- Body of the electromagnet that releases a spring-applied brake. It also houses the springs.
- Datum: the floor of the motor's rear bracket. A boss of 74.88 mm diameter stands 19 mm up from it. Four holes for M6 lie on a 132 mm circle at 45°, and a 15 mm opening for the leads at 61.5 mm radius, 0°.
- Armature: steel ring, 148 mm outside, 75 mm bore. With the brake applied, its near face is 22 mm from the datum; it must move 0.25 mm to release.
- Six springs, 10.5 mm in diameter and 17.25 mm long when applied, push the armature with 1,385 N in all.
- Three M5 screws come from the armature's side, on the 132 mm circle at 60°, 180° and 300°.
- Coil: 93.5 to 116.5 mm diameter, 14 mm long, to be potted.
- 12,000 a year.

The magnet has to beat 1,385 N, so the body must carry flux: mild steel, turned from thick tube. Its length follows from the gap: 22 − 0.25 = 21.75 mm.

The coil sits in a groove from 92 to 118 mm, 15.5 mm deep, with room for resin. Inside it is a pole ring down to the 75 mm bore, which also centres the body on the boss. At 1,400 N that smaller pole works at about 1.1 T, and the 6.25 mm back behind the groove at about 1.3 T, so neither is saturated.

The outer pole has area to spare, so springs and screws go there. Six pockets, 11 mm wide and 17 mm deep, lie on the 132 mm circle at 30° and every 60° from there, between the M5 threads. They leave 1.5 mm of steel towards the groove and 2.5 mm outside. The M6 threads enter from the back, 11 mm deep. A 4.5 mm hole at 56.5 mm radius leads the wires from the groove into the bracket's opening.

CAD program (build123d, mm):

```python
"""Brake magnet body.

z = 0 is the pole face, toward the armature; z points to the bracket's floor, on which the back lies at z = 21.75.
Names that end in _X are stations behind the motor's mounting face.
"""

import functools
from math import cos, radians, sin, tan
from build123d import *

EDGE = 0.5                                      # lead-in chamfer
PITCH = {3: 0.5, 4: 0.7, 5: 0.8, 6: 1, 8: 1.25}
TAP_DRILL = {3: 2.5, 4: 3.3, 5: 4.2, 6: 5, 8: 6.8}
DRILL_POINT = 140
FLANGE_T = 18
FRAME_L = 119
REAR_X = FLANGE_T + FRAME_L
REAR_FLOOR = 5
BRAKE_D, BRAKE_PCD, AIR_GAP = 148, 132, 0.25
PLATE_X = 102.6
PLATE_T = 4.8
LINED_T = 6.8                                   # disc, bond lines and linings, ground as one to 0.02 after bonding
ARMATURE_T = 5.8
ARMATURE_X = PLATE_X + PLATE_T + LINED_T
YOKE_X = ARMATURE_X + ARMATURE_T + AIR_GAP
YOKE_L, YOKE_BORE = REAR_X + REAR_FLOOR - YOKE_X, 75
YOKE_GROOVE = (92, 118, 15.5)
YOKE_LEAD_R = 56.5
YOKE_LEAD_D = 4.5
SPACER_ANGLE = 60
SPACER_DEPTH = 9
SPRINGS = 6
SPRING_ANGLE = 30
SPRING_POCKET = (11, 17)
YOKE_SCREW_DEPTH = 11


def polar(radius, angle):
    return radius * cos(radians(angle)), radius * sin(radians(angle))


def circle_of(diameter, count, first=0):
    return [polar(diameter / 2, first + k * 360 / count) for k in range(count)]


def chamfered(points):
    """Corners (r, z) or (r, z, chamfer) as plain corners."""
    plain = []
    for k, (r, z, *size) in enumerate(points):
        if not size:
            plain.append((r, z))
            continue
        for other in (points[k - 1], points[(k + 1) % len(points)]):
            way = Vector(other[0] - r, other[1] - z).normalized() * size[0]
            plain.append((r + way.X, z + way.Y))
    return plain


def section(points, rounded=(), radius=1):
    """Half section of a turned shape; rounded lists the corners that take a radius."""
    with BuildSketch(Plane.XZ) as sketch:
        Polygon(*chamfered(points), align=None)
        if rounded:
            fillet([sketch.vertices().sort_by_distance(points[k][:2])[0] for k in rounded], radius)
    return sketch.sketch


def bush(bore, outside, length, edge=EDGE):
    return [(bore / 2, 0, edge), (outside / 2, 0, edge), (outside / 2, length, edge), (bore / 2, length, edge)]


def point_of(d):
    return d / 2 / tan(radians(DRILL_POINT / 2))


def drill_depth(d, depth):
    return depth + 3 * PITCH[d]


@functools.cache
def tapped(d, depth):
    """A blind tapped hole, down from z = 0."""
    core, deep = TAP_DRILL[d], drill_depth(d, depth)
    with BuildPart() as hole:
        revolve(section([(0, 0), (d / 2, 0), (d / 2, -depth), (core / 2, -depth), (core / 2, -deep), (0, -deep - point_of(core))]), Axis.Z)
    return hole.part


def up_from(z):
    """Workplane for holes that enter a face that looks toward -z; it mirrors y."""
    return Plane((0, 0, z), x_dir=(1, 0, 0), z_dir=(0, 0, -1))


def flipped(points):
    return [(x, -y) for x, y in points]


YOKE_SCREWS = circle_of(BRAKE_PCD, 4, 45)
SPACERS = circle_of(BRAKE_PCD, 3, SPACER_ANGLE)
SPRING_PLACES = circle_of(BRAKE_PCD, SPRINGS, SPRING_ANGLE)


def make_ring(bore, outside, length):
    with BuildPart() as part:
        with BuildSketch():
            Circle(outside / 2)
            Circle(bore / 2, mode=Mode.SUBTRACT)
        extrude(amount=length)
    return part.part


with BuildPart() as part:
    revolve(section(bush(YOKE_BORE, BRAKE_D, YOKE_L, 0.8)), Axis.Z)
    add(make_ring(*YOKE_GROOVE), mode=Mode.SUBTRACT)
    with Locations(up_from(0)):
        with Locations(*flipped(SPRING_PLACES)):
            Hole(SPRING_POCKET[0] / 2, SPRING_POCKET[1])
        with Locations(*flipped(SPACERS)):
            add(tapped(5, SPACER_DEPTH), mode=Mode.SUBTRACT)
    with Locations(*[(x, y, YOKE_L) for x, y in YOKE_SCREWS]):
        add(tapped(6, YOKE_SCREW_DEPTH), mode=Mode.SUBTRACT)
    with Locations((YOKE_LEAD_R, 0)):
        Hole(YOKE_LEAD_D / 2)

result = part.part
```
